This part holds everything in line inside a clamped power module while it is built, and insulates the clamp screws. It carries no clamp force. Datum: module centre, heights from the heat-sink face.

- Base: six seats, 7.7 mm across, floor at 7.5 mm, at x = 0 and ±27.5, y = ±18 mm. An M5 screw passes through each.
- Ceramic plate, 8.5 to 9.5 mm high, with 8 mm scallops round the screws; live copper bar, 9.5 to 14.3 mm, with 13 mm scallops. The bar, 19 mm wide, rises from x = -32 mm toward -x.
- At x = ±18 mm: chips in rubber rings, 31.9 mm across (the one at x = 18 reaches down to 13.9 mm, into a recess in the bar), then hexagonal post flanges, 31.5 mm across flats, flats facing ±x, top at 20 mm.
- Springs, 31.5 mm across, above 26 mm; steel plate at 35.6 mm, give or take 0.4.
- Four tabs, 2.8 x 0.8 mm, at x = 40.5, y = ±3.5 and ±7.9 mm, shoulders at 20 mm.
- A sleeved wire, 1.2 mm, leaves the chip at x = -18 toward -y, 17.7 mm high.
- Housing all round: inside 65 x 46 mm at 7.5 mm high, with a bay for the tabs, 20 mm wide, out to x = 43.5 mm and blended in with 5 mm radii. Its walls lean in by 0.6°.

20,000 a year.

One moulding that stands directly on the base puts every piece in register with it. I choose PBT-GF30 V0: stiff, insulating and flame-retardant.

Six 7.4 mm spigots pass the ceramic and are bonded in the seats. Above them, 12.7 mm feet, cut flat on their outer sides, fit the bar's scallops and locate it. The body starts 0.2 mm above the bar, so the clamp never loads it.

Each stack gets a hexagonal well, 31.7 mm across flats with 1.6 mm walls. It touches the rubber ring lightly, which centres the chip, and stops the post from turning. The walls end level with the flanges at 20 mm.

Tubes, 8.2 mm across, cover the screws and end 1.35 mm below the plate, so even a low stack leaves a gap. Two blocks on ribs carry the tabs in 3 x 1 mm slots, where they can be staked from below. The wall is cut away for the rising bar and notched 2 mm wide for the wire. All faces that form wells and tubes have 0.6° of draft.

The model, in build123d:

```python
"""Stack frame. It locates ceramic, bar, chips, posts and tabs from the base, and covers the screws. z = 0 lies just over the bar."""

from build123d import *

UP = (Align.CENTER, Align.CENTER, Align.MIN)
DOWN = (Align.CENTER, Align.CENTER, Align.MAX)
DRAFT = 0.6
PLAY = 0.2
BOND = 0.15  # clearance between each foot and its scallop in the bar
BASE_T = 7.5
BED_H = 1
STACK_PITCH = 36
STACKS = (-STACK_PITCH / 2, STACK_PITCH / 2)
CERAMIC_T = 1
CHIP_T = 2
POLE_H = 0.9
MOLY_T = 0.3
FLANGE_AF, FLANGE_T = 31.5, 2.5  # a hexagon, keyed in the frame against the spanner
GATE_RISE = 1.4
GATE_REACH = 21.5
GATE_SLEEVE_D = 1.2
GATE_ANGLES = (-90, 105)
INSULATOR_T = 3.5
THRUST_T = 2.5
DISC_T = 1.5
DISC_FREE = 2.4
DISC_SQUEEZE, DISCS = 0.6, 3  # 3 kN each; two nests lie rim to rim and give 1.2 of travel
NEST_H = DISC_FREE - DISC_SQUEEZE + (DISCS - 1) * DISC_T
PLATE_L = 63.5
PLATE_W = 44.6
SCREW_HOLE = 5.3
SCREW_X = 27.5
SCREW_Y = 18
SCREWS = [(i * SCREW_X, j * SCREW_Y) for j in (-1, 1) for i in (j, 0, -j)]
FRAME_WALL, TUBE_D, SPIGOT_D, SCALLOP_D = 1.6, 8.2, 7.4, 13
TUBE_GAP = 1.35  # the plate stays clear of the screws' tubes on the lowest stack
BAR_T = 5
BAR_SKIM = 0.1
NECK_W = 19
RISER_X = -32
WALL = 2
TAB_W = 2.8
TAB_T = 0.8
TAB_X = 40.5
TAB_PITCH = 4.4
CARRIER_L, CARRIER_W = 4.8, 7.4  # the frame's block for each pair of tabs
PLUG_Y = 5.7
PLUGS = (-PLUG_Y, PLUG_Y)
TABS = [y + side * TAB_PITCH / 2 for y in PLUGS for side in (-1, 1)]  # K1, G1, G2, K2
BED_Z = BASE_T + BED_H
BAR_Z = BED_Z + CERAMIC_T
PAD_T = BAR_T - 2 * BAR_SKIM
CELL_Z = BAR_Z + PAD_T
FRAME_Z = CELL_Z + PLAY
POST_Z = CELL_Z + CHIP_T + MOLY_T
INSULATOR_Z = POST_Z + POLE_H + FLANGE_T
THRUST_Z = INSULATOR_Z + INSULATOR_T
DISC_Z = THRUST_Z + THRUST_T
PLATE_Z = DISC_Z + 2 * NEST_H
FRAME_H = INSULATOR_Z - FRAME_Z


def frame_bores():
    """A hexagonal well for each stack, which centres the chip and keys the post, and the screws' holes."""
    with BuildPart() as bores:
        with BuildSketch(Plane.XY.offset(-POLE_H - PLAY)):
            with Locations(*[(x, 0) for x in STACKS]):
                RegularPolygon((FLANGE_AF + PLAY) / 2, 6, major_radius=False, rotation=30)
        extrude(amount=FRAME_H + POLE_H + PLAY, taper=-DRAFT)
        with BuildSketch(Plane.XY.offset(BASE_T - FRAME_Z)):
            with Locations(*SCREWS):
                Circle(SCREW_HOLE / 2)
        extrude(amount=PLATE_Z - BASE_T, taper=-DRAFT)
    return bores.part


with BuildPart() as part:
    with BuildSketch():  # feet in the bar's scallops
        with Locations(*SCREWS):
            Circle(SCALLOP_D / 2 - BOND)
        Rectangle(PLATE_L + 2 * PLAY, PLATE_W + 2 * PLAY, mode=Mode.INTERSECT)
    extrude(amount=-PAD_T, taper=DRAFT)
    with Locations(*SCREWS):  # spigots: past the ceramic into the base
        Cylinder(SPIGOT_D / 2, FRAME_Z - BASE_T, align=DOWN)
    with BuildSketch():
        with Locations(*SCREWS):
            Circle(TUBE_D / 2)
    extrude(amount=PLATE_Z - TUBE_GAP - FRAME_Z, taper=DRAFT)
    with BuildSketch():  # the wells' walls, and the tabs' blocks
        with Locations(*[(x, 0) for x in STACKS]):
            wall = RegularPolygon((FLANGE_AF + PLAY) / 2 + FRAME_WALL, 6, major_radius=False, rotation=30)
        fillet(wall.vertices(), 2 * FRAME_WALL)
        with Locations(*[(TAB_X, y) for y in PLUGS]):
            Rectangle(CARRIER_L, CARRIER_W)
    extrude(amount=FRAME_H, taper=DRAFT)
    with BuildSketch():  # ribs to the middle tubes and to the blocks
        with GridLocations(0, 2 * SCREW_Y - SCALLOP_D, 1, 2):
            Rectangle(WALL, SCALLOP_D / 2)
        with Locations(*[(TAB_X - CARRIER_L + 1, y) for y in PLUGS]):
            Rectangle(CARRIER_L, WALL)
    extrude(amount=FRAME_H, taper=DRAFT)
    add(frame_bores(), mode=Mode.SUBTRACT)
    with BuildSketch():  # the riser leaves here
        with Locations((RISER_X + WALL, 0)):
            Rectangle(2 * BAR_T, NECK_W + 4 * WALL, align=(Align.MAX, Align.CENTER))
    extrude(amount=FRAME_H, taper=-DRAFT, mode=Mode.SUBTRACT)
    with Locations(Pos(STACKS[0], 0, CHIP_T + GATE_RISE - GATE_SLEEVE_D / 2 - 2 * PLAY) * Rot(Z=GATE_ANGLES[0])):  # notch for gate wire 1
        Box(GATE_REACH, WALL, FRAME_H, align=(Align.MIN, Align.CENTER, Align.MIN), mode=Mode.SUBTRACT)
    with Locations(*[(TAB_X, y) for y in TABS]):
        Box(TAB_W + PLAY, TAB_T + PLAY, FRAME_H, align=UP, mode=Mode.SUBTRACT)

result = part.part
```
